A 0.18 kW flameproof motor needs a shaft that carries its rotor and fan at about 1,610 rpm and drives a worm with up to 3.2 Nm in starts and jams. Ahead of the motor's mounting face, the worm's 11 mm socket, with a keyway for a 4 mm key, runs from 4 to 26 mm; behind it lie bearings of 15 mm bore and 11 mm width, starting at 22 and 121.5 mm, whose inner rings are 21.4 mm across, a rotor core of 20 mm bore from 44 to 104 mm, 14 mm shaft seals at 1 to 8 and 148.5 to 155.5 mm, and a fan from 158 to 172 mm with a 12 mm bore and a flat 5 mm from the axis. Between each seal and its bearing the shaft passes a 14.2 mm flame-path bore where the gap may be 0.2 mm at most, the fan's cowl closes at 186 mm, and the yearly need is 5,000.

Diameters step down both ways from a 22 mm collar, so rotor, bearings and fan each slide on from one end and stop on a shoulder. Towards the fan they run 20, 15, 14 and 12 mm; towards the worm 15, 14 and 11 mm.

C45 bar is turned, then ground on the seats. The rotor's seat is 20.03 mm for a press fit, and the bearing seats are 15.01 mm. Their shoulders are about 20 mm across, so they touch only the inner rings. The 14.0 mm lengths serve both seal and flame path.

The drive end is 23 mm long and stops 3 mm short of the socket's floor. Its key seat is 16 mm long and 2.5 mm deep, which leaves an 8.5 mm circle of sound metal: 16 x 3,200 / (π x 8.5³) = 27 MPa, low for this steel.

A milled flat turns the fan. An 11.5 mm groove just past the hub takes a circlip that keeps it on.

The part in FreeCAD (millimetres):

```python
"""Motor shaft."""

import FreeCAD as App
import Part
from FreeCAD import Vector

K5 = 0.01
P9 = 0.03
LEAD_IN = 0.5
MOTOR_BEARING = (15, 35, 11)
MOTOR_SEAL = (14, 24, 7)
FAN_CLIP = (11.5, 15, 1)
CLIP_PLAY = 0.1
MOTOR_KEY = (4, 16, 2.5, 1.8)
SHAFT_D = 11
SHAFT_LONG = 23
INPUT_X = -65
FRAME_X = -147
FRAME_HALF = 57
FLAME_LONG = 13
SHIELD_RELIEF = (28, 1)
FRONT_MOUTH = -1
FRONT_SEAT = FRONT_MOUTH - MOTOR_SEAL[2] - FLAME_LONG - SHIELD_RELIEF[1]
REAR_MOUTH = 16.5
WAVE = (28.5, 34.5, 2)
REAR_SEAT = REAR_MOUTH - MOTOR_SEAL[2] - FLAME_LONG - SHIELD_RELIEF[1]
CORE_X = -139
CORE_LONG = 60
ROTOR_BORE = 20
ROTOR_GRIP = 0.03
ROTOR_COLLAR_D, KEY_Z, FAN_Z, FAN_BORE, FAN_FLAT, SHAFT_END = 22, 12, -158, 12, 5, -176
FRONT_SHOULDER = FRONT_SEAT - MOTOR_BEARING[2]
REAR_SHOULDER = FRAME_X - FRAME_HALF - INPUT_X - REAR_SEAT + WAVE[2] + MOTOR_BEARING[2]
FAN_HUB = (18, 14)


def round_bar(points):
    """All that lies between a contour (r, z) and the axis."""
    contour = [(0, points[0][1]), *points, (0, points[-1][1])]
    corners = [Vector(0, r, z) for r, z in contour]
    section = Part.Face(Part.makePolygon(corners + corners[:1]))
    return section.revolve(Vector(0, 0, 0), Vector(0, 0, 1), 360)


def ring(bore, outside, high, z=0):
    base = Vector(0, 0, z)
    return Part.makeCylinder(outside / 2, high, base).cut(Part.makeCylinder(bore / 2, high, base))


def make_key(key, grip=0):
    """Lies along z, with its underside on x = 0."""
    r = (key[0] - grip) / 2
    h = key[1] / 2 - r
    sides = [
        Part.LineSegment(Vector(0, r, -h), Vector(0, r, h)),
        Part.Arc(Vector(0, r, h), Vector(0, 0, h + r), Vector(0, -r, h)),
        Part.LineSegment(Vector(0, -r, h), Vector(0, -r, -h)),
        Part.Arc(Vector(0, -r, -h), Vector(0, 0, -h - r), Vector(0, r, -h)),
    ]
    return Part.Face(Part.Wire([s.toShape() for s in sides])).extrude(Vector(key[0], 0, 0))


MOTOR_KEY_AT = Vector(SHAFT_D / 2 - MOTOR_KEY[2], 0, KEY_Z)


def shaft_outline(stock=0):
    """From the fan's end to the drive end; stock stays on the ground seats."""
    fan, collar, core_end = FAN_BORE / 2, ROTOR_COLLAR_D / 2, CORE_X + CORE_LONG / 2 - INPUT_X
    seal, seat, core, end = (d / 2 + stock for d in (MOTOR_SEAL[0], MOTOR_BEARING[0] + K5, ROTOR_BORE + ROTOR_GRIP, SHAFT_D))
    rear, front = REAR_SHOULDER - MOTOR_BEARING[2], FRONT_SEAT
    return [(fan - LEAD_IN, SHAFT_END), (fan, SHAFT_END + LEAD_IN), (fan, FAN_Z), (seal - 0.3, FAN_Z), (seal, FAN_Z + 1), (seal, rear - 0.5), (seat, rear),
            (seat, REAR_SHOULDER), (core - 0.3, REAR_SHOULDER), (core, REAR_SHOULDER + 1), (core, core_end), (collar, core_end), (collar, FRONT_SHOULDER - 1),
            (collar - 1, FRONT_SHOULDER), (seat, FRONT_SHOULDER), (seat, front), (seal, front + 0.5), (seal, -1), (seal - 0.3, 0), (end, 0), (end, SHAFT_LONG - LEAD_IN), (end - LEAD_IN, SHAFT_LONG)]


clip_wide = FAN_CLIP[2] + CLIP_PLAY

shaft = round_bar(shaft_outline())
shaft = shaft.cut(ring(*FAN_CLIP[:2], clip_wide, FAN_Z - FAN_HUB[1] - clip_wide))
shaft = shaft.cut(make_key(MOTOR_KEY, P9).translated(MOTOR_KEY_AT))
shaft = shaft.cut(Part.makeBox(FAN_BORE, FAN_BORE, FAN_Z - SHAFT_END, Vector(FAN_FLAT, -FAN_BORE / 2, SHAFT_END)))

result = shaft
Part.show(result)
```
